A stool's seat is raised by turning its wooden spindle in a nut. This part sits on the spindle's lower end and ends the upward travel.

The datum is that end face: beech end grain, 36 mm across with a 2 mm chamfer, and solid wood above. When the seat is low, the part hangs below a guide with a 36.8 mm bore. It must pass up through that bore and come back down into it, up to 1.5 mm off centre; the bore has a 4 mm chamfer on top. It must not enter the nut, whose mouth is 31.8 mm wide, with a thread groove reaching out to 36.8 mm. The spindle has 0.4 mm of side play each way in the nut.

Someone who keeps turning presses the part against the nut with about 800 N, mostly on one side. It has to come off with a hand driver so that the seat can be wound out. 5,000 a year, for heated rooms.

Two bores fix the diameter. At 35 mm the cap clears the guide by 0.9 mm all round and, beside the thread groove, overlaps the nut's mouth by 1.6 mm a side, still 1.2 mm with the spindle pushed over.

The thread groove leaves the nut's face bearing mostly on one side, so the push acts about 10 mm off the axis. It bends the cap over its screw with 800 x 10 = 8,000 N mm. On the section through the screw's hole, with a modulus of about 370 mm³, that makes an estimated 22 MPa that a test must confirm. Solid beech splits across its grain at about 7 MPa. Beech plywood has crossed plies and bears over 30 both ways, so the cap is routed from 9 mm sheet and waxed.

The lower edge is rounded to 5 mm, which with the guide's chamfer leads the tip back into the bore. The top edge stays square, to keep its full width against the nut. One central 5.5 mm hole, countersunk to 10 mm from below, takes a 5 mm wood screw into the spindle, and that screw is all that has to come out.

Held by its screw alone, the stop could undo itself. The spindle's thread is right-hand, so whoever keeps turning at the top makes the nut drag the cap the way that loosens the screw, with about 4 N m at a friction of 0.3, and only friction would hold the cap from turning. So the cap has a 6.2 mm hole, 6 mm deep, in its top face, 9 mm off the axis. It slips over a 6 x 30 mm beech dowel, which takes about 440 N sideways. The spindle's designer is asked for that dowel, glued 25 mm deep into the spindle's end, 9 mm off the axis, on the side away from where the spindle's thread groove runs out. At the stop the nut bears mostly on the other side, so the hole stays clear of the section that bends most.

The part in FreeCAD (millimetres):

```python
"""End cap. The upper stop, its top face on z = 0; once it is unscrewed, the seat winds out."""

import FreeCAD as App
import Part
from FreeCAD import Vector

CAP_D, CAP_T, CAP_R = 35, 9, 5  # beech plywood, since the nut bends it over its screw
HEAD_D = 10
CLEAR_D = 5.5
DOWEL_HOLE_D, DOWEL_HOLE_DEPTH = 6.2, 6  # over a 6 mm dowel in the spindle's end, so that the nut can't turn the cap loose
DOWEL_R = 9  # from the axis to the dowel's

bottom = Vector(0, 0, -CAP_T)

cap = Part.makeCylinder(CAP_D / 2, CAP_T, bottom)
cap = cap.makeFillet(CAP_R, [e for e in cap.Edges if e.BoundBox.ZMax < -CAP_T / 2])

clearance = Part.makeCylinder(CLEAR_D / 2, CAP_T, bottom)
countersink = Part.makeCone(HEAD_D / 2, 0, HEAD_D / 2, bottom)  # 90 degrees
dowel_hole = Part.makeCylinder(DOWEL_HOLE_D / 2, DOWEL_HOLE_DEPTH, Vector(DOWEL_R, 0, -DOWEL_HOLE_DEPTH))

cap = cap.cut(clearance).cut(countersink).cut(dowel_hole)

result = cap
Part.show(result)
```
